The front of our drone needs a removable nose over its computer and camera. It carries no flight loads, only wind, rain and a 22 g camera.

Datum: the middle of its rear face, x forward, z up. The face must match a rounded section 200 mm wide, from z −116 to 116, against a sponge gasket. Round each side screw the section bulges into a 15 mm lobe, out to y ±104.5.

- Three M4 screws come from the front: y ±97, z 4 and y 0, z −111. Round the two side ones, 8 mm spigots stand 1.5 mm into the cap.
- Two more M4 screws come from behind, at y ±36, z 98.
- The computer's shelf reaches x 148. It is 72 mm wide, with equipment from z −62 to −20, and a rib under it slopes down to z −101 at the joint.
- The camera is a 22 mm cube behind a 16 × 1 mm round window. It looks 22° ahead of straight down and needs a clear view.

Some water seeps in at the bottom of the joint. We build 50 a year.

With only wind to carry, the cap can be a 1 mm skin of PA12, printed in powder and painted. It runs 215 mm forward to a blunt tip, which leaves room past the shelf for the camera in the chin.

A 2.5 mm flange, 9 mm wide, backs the gasket all round. The three front screws clamp pads 4 mm thick. The screws' axes lie inside the outline, so a 13 mm groove runs forward from each and lets the key reach it. The two upper screws come from behind and pull on brass inserts, which leaves the brow smooth.

One side spigot has a round seat and the other a slot. The cap is located, yet doesn't bind if the spacing is slightly off.

The camera sits in a square pocket printed at its viewing angle, with a recess for the glass outside. Two 3 mm holes just ahead of the flange, one on each side of the bottom groove, let seepage out.

The model, in build123d:

```python
"""Head cap. Its rear face lies at x = 210 here, so take 210 off each x for the brief's datum; y and z are the same."""

import math
from bisect import bisect
from itertools import accumulate
from build123d import *

CUT = Mode.SUBTRACT
FAR = 400
WALL = 1.3
CAP_WALL = 1  # the head's cap is only a fairing
FLANGE = 2.5
SEAM = 1
DRAIN_D = 3
HULL_END = 205
HULL = [(-346, 4, -17, -9, 2.2, 2.2, -13), (-344, 12, -25, -3, 2.2, 2.2, -14), (-337, 24, -37, 7, 2.2, 2.2, -15), (-321, 37, -50, 20, 2.2, 2.3, -16),
        (-297, 49, -62, 32, 2.3, 2.4, -17), (-262, 61, -75, 45, 2.3, 2.5, -18), (-217, 72, -85, 59, 2.4, 2.7, -18), (-143, 85, -94, 78, 2.4, 3, -17),
        (-70, 93, -99, 93, 2.4, 3, -16), (0, 98, -103, 104, 2.4, 3, -15), (70, 100, -107, 112, 2.4, 3, -15), (150, 101, -113, 117, 2.4, 2.8, -15),
        (208, 100, -116, 116, 2.4, 2.6, -15), (252, 96, -109, 111, 2.4, 2.6, -18), (283, 91, -103, 102, 2.3, 2.6, -24), (311, 85, -97, 89, 2.2, 2.5, -32),
        (338, 76, -90, 68, 2.1, 2.5, -40), (362, 66, -82, 39, 1.9, 2.4, -45), (380, 56, -75, 13, 1.8, 2.4, -47), (394, 47, -69, -8, 1.8, 2.3, -47),
        (410, 34, -63, -26, 2, 2.2, -47), (420, 21, -58, -35, 2.2, 2.2, -47), (425, 10, -55, -39, 2.2, 2.2, -47)]
INSERT_GRIP = 4
HEAD_SCREWS = [(-97, 4), (97, 4), (0, -111)]  # y, z
HEAD_LOBE, HEAD_GROOVE, HEAD_PAD = 7.5, 6.5, 4
BROW_SCREW, BROW_BOSS = (36, 98), (12, 5, 11)  # y, z of two more, put in from behind; width of their bosses, and length in hull and cap
GROOVE_END = 300
BULKHEAD_T, HEAD_RIM, HEAD_LAND = 3, 9, 8
HEAD_SPIGOT = 1.5  # the side lands enter hull and cap so far, and locate them
CAP_START = HULL_END + 2 * SEAM + BULKHEAD_T
HEAD_DRAIN = (CAP_START + FLANGE + 2, 10)  # x, y; where the head is lowest, on each side of the bottom groove, for what seeps in at the joint
SLOT_PLAY, HEAD_HOLE = 1.2, 4.8  # of the two side spigots the second goes into a slot
CAMERA, CAMERA_SINK, LENS_D, WINDOW_D = 22, 4, 10, 16
CHIN_AT, CHIN_SLOPE = (392, 0, -69.7), 22  # from here the camera sees the ground, from straight below to far ahead


def polar(radius, degrees):
    return radius * math.cos(math.radians(degrees)), radius * math.sin(math.radians(degrees))


def both(points):
    """Each point and its mirror image across the centre plane."""
    return [(p[0], side * p[1], *p[2:]) for p in points for side in (-1, 1)]


FLIP = Rot(180, 0, 0)
FORWARD = Rot(0, 90, 0)
CAMERA_SEAT = Pos(*CHIN_AT) * Rot(0, 180 - CHIN_SLOPE, 0)


def section(row, count=16):
    """A smooth closed outline across x, through points at even steps; it starts on the left flank."""
    x, half, keel, crown, full_top, full_low, mid = row
    fine = []
    for k in range(801):
        high, full = (keel - mid, full_low) if k < 400 else (crown - mid, full_top)
        cos, sin = polar(1, 180 * k / 800)
        fine.append(Vector(x, -half * round(abs(sin), 12) ** (2 / full), mid + high * abs(cos) ** (2 / full)))
    run = [0, *accumulate((b - a).length for a, b in zip(fine, fine[1:]))]
    spots = [(bisect(run, s := run[-1] * k / count) - 1, s) for k in range(1, count)]
    right = [fine[0], *(fine[i] + (fine[i + 1] - fine[i]) * ((s - run[i]) / (run[i + 1] - run[i])) for i, s in spots), fine[-1]]
    left = [Vector(x, -p.Y, p.Z) for p in right[-2:0:-1]]
    points = left[count // 2:] + right + left[:count // 2]
    return Wire([Edge.make_spline(points, periodic=True, parameters=list(range(2 * count + 1)))])


def even(rows, count):
    """Rows at gentle steps, closer toward the ends, on curves through the given ones that never overshoot them."""
    steps = [math.hypot(b[0] - a[0], max(abs(v - u) for u, v in zip(a[1:4], b[1:4]))) for a, b in zip(rows, rows[1:])]
    rates = [[(v - u) / h for u, v in zip(a, b)] for a, b, h in zip(rows, rows[1:], steps)]
    slopes = [rates[0], *([2 * p * q / (p + q) if p * q > 0 else 0 for p, q in zip(a, b)] for a, b in zip(rates, rates[1:])), rates[-1]]
    out = []
    for i in range(count):
        share, k = i / (count - 1), 0
        s = sum(steps) * (share - 0.08 * math.sin(2 * math.pi * share))
        while k < len(steps) - 1 and s > steps[k]:
            s, k = s - steps[k], k + 1
        t, h = s / steps[k], steps[k]
        out.append([(1 + 2 * t) * (1 - t) ** 2 * a + t * (1 - t) ** 2 * h * p + t * t * (3 - 2 * t) * b + t * t * (t - 1) * h * q for a, b, p, q in zip(rows[k], rows[k + 1], slopes[k], slopes[k + 1])])
    return out


def inset(rows, wall):
    """The rows of the room inside a wall; tips too slim for a room stay solid."""
    out = []
    for before, row, after in zip([rows[0], *rows], rows, [*rows[1:], rows[-1]]):
        half, keel, crown = (wall * math.hypot(1, (after[i] - before[i]) / (after[0] - before[0])) for i in (1, 2, 3))
        inner = [row[0], row[1] - half, row[2] + keel, row[3] - crown, *row[4:]]
        if inner[1] > 12 and min(inner[3] - inner[6], inner[6] - inner[2]) > 5:
            out.append(inner)
    return out


def body(rows, wall=0, count=36):
    """The right half of a smooth body along x, or of the room inside its wall."""
    rows = even(rows, count)
    return Solid.make_loft([section(row) for row in (inset(rows, wall) if wall else rows)]).split(Plane.XZ, Keep.TOP)


def hollowed(outside, room):
    """Half a shell: the skins of a half body and of the room in it, joined by their rim in the centre plane."""
    middle = lambda f: f.geom_type == GeomType.PLANE and abs(f.center().Y) < 1e-4 and abs(f.normal_at().Y) > 0.99
    rim = outside.faces().filter_by(middle)[0].cut(*room.faces().filter_by(middle))
    return Solid(Shell([*(f for f in outside.faces() + room.faces() if not middle(f)), *rim.faces()]))


def row_at(rows, x):
    rows = even(rows, 200)
    a, b = next((a, b) for a, b in zip(rows, rows[1:]) if b[0] > x)
    return [u + (v - u) * (x - a[0]) / (b[0] - a[0]) for u, v in zip(a, b)]


def hull_face(x, less):
    """The hull's section at x, drawn in by so much."""
    row = row_at(HULL, x)
    return Face(section([x, row[1] - less, row[2] + less, row[3] - less, *row[4:]]))


def post(x, y, z0, z1, d):
    return Solid.make_cylinder(d / 2, abs(z1 - z0), Plane((x, y, min(z0, z1))))


def rod(place, d, start, end):
    """A cylinder on the z axis of a place."""
    return post(0, 0, start, end, d).moved(place)


def block(x0, x1, y0, y1, z0, z1):
    return Solid.make_box(x1 - x0, y1 - y0, z1 - z0, Plane((x0, y0, z0)))


def slotted(place, d, start, end):
    """A hole on the z axis of a place, with play along its x axis."""
    with BuildPart() as hole:
        with BuildSketch(Plane.XY.offset(start)):
            SlotOverall(d + SLOT_PLAY, d)
        extrude(amount=end - start)
    return hole.part.moved(place)


def head_screw(y, z):
    return Pos(0, y, z) * FORWARD * Rot(0, 0, 90)


BROW_SEATS = [head_screw(y, z) for _, y, z in both([(0, *BROW_SCREW)])]


def brow_boss(start, end):
    """On the right; it runs up into the skin."""
    (y, z), width = BROW_SCREW, BROW_BOSS[0]
    with BuildPart() as boss:
        with BuildSketch(Plane.YZ.offset(start)):
            with Locations((-y, z + width)):
                SlotCenterToCenter(2 * width, width, rotation=90)
        extrude(amount=end - start)
    return boss.part


def insert_hole(place, d=3, deep=INSERT_GRIP, room=6):
    """For a heat-set insert whose face lies at a place, with room for the screw's tip."""
    return turned((0, 0.01), (d + 1, 0.01), (d + 1, -deep), (d + 0.3, -deep), (d + 0.3, -room), (0, -room)).solid().moved(place)


def head_lobes(x0, x1, radius):
    return [rod(head_screw(y, z), 2 * r, x0, x1) for (y, z), r in zip(HEAD_SCREWS, (radius, radius, radius - 2))]


def camera_room(grow, start, end):
    half = CAMERA / 2 + grow
    return block(-half, half, -half, half, start, end).moved(CAMERA_SEAT)


def turned(*outline):
    """A ring or pin about z, through (diameter, z)."""
    with BuildPart() as part:
        with BuildSketch(Plane.XZ):
            Polygon(*((d / 2, z) for d, z in outline), align=None)
        revolve(axis=Axis.Z)
    return part.part


with BuildPart() as room:
    add(body(HULL, CAP_WALL))
    split(bisect_by=Plane.YZ.offset(CAP_START + FLANGE), keep=Keep.TOP)
    add([rod(head_screw(y, z), 2 * (HEAD_GROOVE + WALL), 0, GROOVE_END) for y, z in HEAD_SCREWS], mode=CUT)
    add([camera_room(2 * WALL, -12, 5), brow_boss(0, CAP_START + BROW_BOSS[2])], mode=CUT)
with BuildPart() as cap:
    add(hollowed(body(HULL).split(Plane.YZ.offset(CAP_START), Keep.TOP), room.part))
    with BuildPart(mode=CUT):
        extrude(hull_face(CAP_START + 1, HEAD_RIM), amount=FLANGE, both=True)
        add([*(rod(head_screw(y, z), 2 * (HEAD_GROOVE + WALL) + 1, 0, FAR) for y, z in HEAD_SCREWS), brow_boss(0, FAR)], mode=CUT)
    add(head_lobes(CAP_START, CAP_START + HEAD_PAD, HEAD_LOBE)[::2])
    add([rod(head_screw(y, z), 2 * HEAD_GROOVE, CAP_START + HEAD_PAD, GROOVE_END) for y, z in HEAD_SCREWS], mode=CUT)  # a groove lets the key reach each screw
    add([rod(head_screw(y, z), HEAD_HOLE, HULL_END, CAP_START + HEAD_PAD + 1) for y, z in HEAD_SCREWS], mode=CUT)
    add([rod(head_screw(*HEAD_SCREWS[0]), HEAD_LAND + 0.5, HULL_END, CAP_START + HEAD_SPIGOT), insert_hole(BROW_SEATS[0] * Pos(0, 0, CAP_START) * FLIP, 4, 6, 9)], mode=CUT)
    add([camera_room(0.3, -13, -CAMERA_SINK), rod(CAMERA_SEAT, LENS_D + 2, -5, 1), rod(CAMERA_SEAT, WINDOW_D + 0.4, -1.3, 2)], mode=CUT)  # the camera's pocket and window
    add(post(HEAD_DRAIN[0], -HEAD_DRAIN[1], -FAR, HEAD_SCREWS[2][1], DRAIN_D), mode=CUT)
    split(bisect_by=Plane.XZ, keep=Keep.TOP)
    mirror(about=Plane.XZ)
    add(slotted(head_screw(*HEAD_SCREWS[1]), HEAD_LAND + 0.5, HULL_END, CAP_START + HEAD_SPIGOT), mode=CUT)

result = cap.part
```
